A soil probe has to come off its robot arm as one unit, for repair. This part is the probe's root. Datum: the mounting plate's front face on the probe's axis, z forward, in mm.

- The plate has a 4.1 hole on the axis, free for 2 mm from its front. It has four M2 threads, 3 deep, on a 14 mm circle, two level with the axis and two above and below it.
- The probe's tube is 8 outside and 7 inside. Its rear end is to sit at z 11, and it is bonded on.
- Two thin sensor wires come back inside the tube. They end in a connector with an M5 × 0.5 thread, 4.5 long, that must point sideways and down at 45°.
- A camera on the same plate begins 10.5 above the axis. Its lens ring, at z 14 to 17, reaches down to 10 above the axis.
- The soil pushes with 12 N along the axis. Sideways it can reach 8 N at the tip, 95 ahead of the tube's rear end.
- Dry rooms; 150 a year.

The sideways push sizes the root: 8 × 95 = 760 N mm. A spigot 6.9 across and 10 long fills the tube, with 0.05 a side for adhesive. With a 4 mm bore for the wires it sees 760 / 28.6 = 27 MPa, little for aluminium 6061-T6.

The body is 20 across, which stays under the camera, and 11 long, which ends 3 behind the lens ring. Behind it a 4 mm pilot, 1.5 long, centres the probe on the plate. Pulled straight off, the body would just touch the ring, so the probe is drawn forward 2 mm, until the pilot is free, and then lowered past it. All of this is round and on one axis, so it is turned from bar.

Four M2 cap screws go through from the front. Their heads sink 3.5 mm, on seats at z 7.5, so that screws 10 long reach 2.5 into the plate.

The connector enters at z 5.5, midway between two screws, where 1 mm of metal is left beside its thread. A 3 mm way leads on from there to the bore. The bore stops short of the back, so the pilot stays solid.

The model, in FreeCAD:

```python
"""Probe holder."""

import math
import FreeCAD as App
import Part
from FreeCAD import Vector


def ring_of(diameter, start=45, count=4):
    turns = [math.radians(start + 360 * k / count) for k in range(count)]
    return [(diameter / 2 * math.cos(a), diameter / 2 * math.sin(a)) for a in turns]


CLEAR = {2: 2.2, 2.5: 2.7, 3: 3.4, 4: 4.5}  # clearance holes
LEAD_IN = 0.5
HORN_HUB = (4, 1)
SOCKET_D, SOCKET_L = 20, 11  # the probe holder
SOCKET_SCREWS, SOCKET_SEAT, SOCKET_SINK, SOCKET_PILOT = ring_of(14, 0), 7.5, 4.2, 1.5
SOCKET_BORE, SOCKET_WAY, SOCKET_LEAD, SOCKET_TURN = 4, 3, 5.5, 225  # the lead's way to the probe's plug
PROBE_PLUG = (5, 6, 6.5, 16)  # M5 sensor connector: thread, depth of its hole, diameter and length with the plug on
SPIGOT_D, SPIGOT_L = 6.9, 10  # glued in the tube


def facing(point, way):
    return App.Placement(Vector(*point), App.Rotation(Vector(0, 0, 1), Vector(*way)))


def turned(points):
    """A round piece, from the (diameter, height) pairs of its half section."""
    corners = [Vector(d / 2, 0, z) for d, z in points]
    section = Part.Face(Part.makePolygon(corners + corners[:1]))
    return section.revolve(Vector(0, 0, 0), Vector(0, 0, 1), 360)


def counterbore(place, radius, bore_radius, bore_depth, depth):
    """The cutter of a counterbored hole, down along -z of its place."""
    hole = Part.makeCylinder(radius, depth, Vector(0, 0, -depth))
    bore = Part.makeCylinder(bore_radius, bore_depth + 1, Vector(0, 0, -bore_depth))
    return hole.fuse(bore).transformed(place.toMatrix())


SOCKET_BEHIND = [(HORN_HUB[0] - 0.6, -SOCKET_PILOT), (HORN_HUB[0], 0.3 - SOCKET_PILOT), (HORN_HUB[0], 0)]
SOCKET_OUTSIDE = [(SOCKET_D, 0), (SOCKET_D, SOCKET_L - LEAD_IN), (SOCKET_D - 2 * LEAD_IN, SOCKET_L), (SPIGOT_D, SOCKET_L),
                  (SPIGOT_D, SOCKET_L + SPIGOT_L - LEAD_IN), (SPIGOT_D - 1, SOCKET_L + SPIGOT_L)]
SOCKET_FLOOR = SOCKET_LEAD - SOCKET_WAY / 2 - 0.5
SOCKET_MOUTH = (App.Placement(Vector(0, 0, 0), App.Rotation(Vector(0, 0, 1), SOCKET_TURN))
                * facing((SOCKET_D / 2, 0, SOCKET_LEAD), (1, 0, 0)))

bore = [(SOCKET_BORE, SOCKET_L + SPIGOT_L), (SOCKET_BORE, SOCKET_FLOOR), (0, SOCKET_FLOOR - 0.3 * SOCKET_BORE)]
holder = turned([(0, -SOCKET_PILOT), *SOCKET_BEHIND, *SOCKET_OUTSIDE, *bore])
for x, y in SOCKET_SCREWS:
    holder = holder.cut(counterbore(facing((x, y, SOCKET_L), (0, 0, 1)),
                                    CLEAR[2] / 2, SOCKET_SINK / 2, SOCKET_L - SOCKET_SEAT, SOCKET_L))
holder = holder.cut(counterbore(SOCKET_MOUTH, SOCKET_WAY / 2, PROBE_PLUG[0] / 2, PROBE_PLUG[1], SOCKET_D / 2))  # M5 x 0.5

result = holder.removeSplitter()
Part.show(result)
```
